- On the right calf of a walking robot, the lower ankle motor stands out behind the outer leg plate. This part shields that exposed rear portion.
- Datum: the motor axis where it crosses the calf casting's joint face; x forward, z up, v outward (to the robot's right).
- The motor is 56 mm in diameter and reaches v = 25. Its driver board, 53 mm in diameter, reaches v = 29.1, and a screw head on it, at x = −23, z = 2, reaches v = 31.1.
- The casting's round seat has a radius of 31.5 mm and offers M2.5 threads at (x −12.4, z 30.6) and (−13.4, −30.2).
- The leg plate lies from v = 31 outward; below z = −24 its edge slants in, to v = 30.1 at z = −30. Its rear edge is at about x = −13 for z = 16, and x = −9 for z = −29.
- The driver's cable comes down under the leg plate and passes x = −12, z = 25 at v = 31.5.
- Nothing moves against it. Expect knocks from falls and from kneeling back.
- Dry indoor use; 3,000 a year.

Only the rear of the motor is exposed, so the cover is a slice of a round cup that stops 7 mm behind the motor axis. The leg plate shields the rest.

It is moulded in PC-ABS along the motor axis. The outside starts at the casting's own 31.5 mm radius, so the two run on from each other. A wall of 1.9 mm leaves 1.6 mm round the motor at the joint face. The cup is 34.3 mm deep with a 1.5 mm end wall, which puts its inside at 32.8 mm, clear of the board at 29.1 mm and of its screw head at 31.1 mm. The outer edge is rounded by 4 mm.

From v = 29.6 outward the front edge is cut back along the leg plate's rear edge, about 2 mm clear of it. The same cut lets the driver's cable in. Below the cut the cover passes under the plate, with 1.4 mm between them, and only 0.5 mm at z = −30, where the plate slants in.

Two M2.5 × 8 screws clamp 3 mm feet at the joint face. Their wells run the full depth of the cover, so a driver goes straight in from the side, before the leg plate is fitted over the upper one. The wells cut into the outside of the wall and leave 1.0 mm of it just above the feet.

CAD program (OpenSCAD, mm):

```openscad
/* Right calf cover. The motor axis lies at x = -3, z = -166 and the joint face at y = 0.

The cover is drawn for the left calf, outward along +y, and then mirrored: on the finished part outward (v) is -y.
*/

$fn = 180;
eps = 0.01;

DRAFT = 1.5;
SLOPE = tan(DRAFT);
CLEAR = 2.9;   // hole for an M2.5 screw
HEAD = 4.5;    // across the head of an M2.5 ISO 4762 screw

RING_R = 31.5;
LOWER_MOTOR = [-3, -166];   // x, z
top = 34.3;

GRIP = 3;
// Seats of the cover's screws, as [z, x]
SEATS = [for (a = [112, 246]) [LOWER_MOTOR[1] + 66 / 2 * sin(a), LOWER_MOTOR[0] + 66 / 2 * cos(a)]];

// A round boss or recess of radius r at its base, with draft toward its rounded far edge.
module drum(r, height, edge) {
    level = height - edge;
    middle = r - level * SLOPE - edge / cos(DRAFT);
    steps = 20;
    rotate_extrude()
        polygon(concat(
            [[0, 0], [r, 0]],
            [for (k = [0:steps])
                let (a = DRAFT + (90 - DRAFT) * k / steps)
                [middle + edge * cos(a), level + edge * sin(a)]],
            [[0, height]]));
}

// A convex outline that widens from start to end.
module slab(start, end, draft) {
    hull() {
        translate([0, 0, start])
            linear_extrude(eps, center = true)
                children();
        translate([0, 0, end])
            linear_extrude(eps, center = true)
                offset(delta = abs(end - start) * tan(draft))
                    children();
    }
}

// Moulded well for a head, with its clearance hole.
module well(depth) {
    head = HEAD + 0.5;
    end = GRIP + 0.5;
    rotate_extrude()
        polygon([
            [0, -end],
            [CLEAR / 2, -end],
            [CLEAR / 2 + SLOPE * end, 0],
            [head / 2, 0],
            [(head + SLOPE * depth) / 2, depth],
            [0, depth]
        ]);
}

// Clears the outer face beside a bent, drafted edge.
module face_relief() {
    difference() {
        translate([-210, -40, 29.6])
            cube([85, 40, 10.4]);
        slab(40, 29.6, DRAFT)
            polygon([[-215, -13], [-185, -14.2], [-150, -18.4], [-120, -29.5], [-120, -50], [-215, -50]]);
    }
}

// Shields the back of the lower ankle module, where it stands out behind the outer plate.
// Drawn with z, x and y of the left calf as its axes.
module calf_cover_moulding() {
    difference() {
        union() {
            translate([LOWER_MOTOR[1], LOWER_MOTOR[0], 0])
                drum(RING_R, top, 4);
            for (p = SEATS)
                translate([p[0], p[1], 0])
                    cylinder(r1 = 4.2, r2 = 4.2 - GRIP * SLOPE, h = GRIP);
        }
        translate([LOWER_MOTOR[1], LOWER_MOTOR[0], -1])
            drum(RING_R - 1.9, top - 1.5 + 1, 2.2);
        for (p = SEATS)
            translate([p[0], p[1], GRIP])
                well(top);
        slab(-1, 40, 1)
            translate([-220, -10])
                square([110, 60]);
        face_relief();
    }
}

module left_calf_cover() {
    rotate([-90, -90, 0])
        calf_cover_moulding();
}

module right_calf_cover() {
    mirror([0, 1, 0])
        left_calf_cover();
}

right_calf_cover();
```
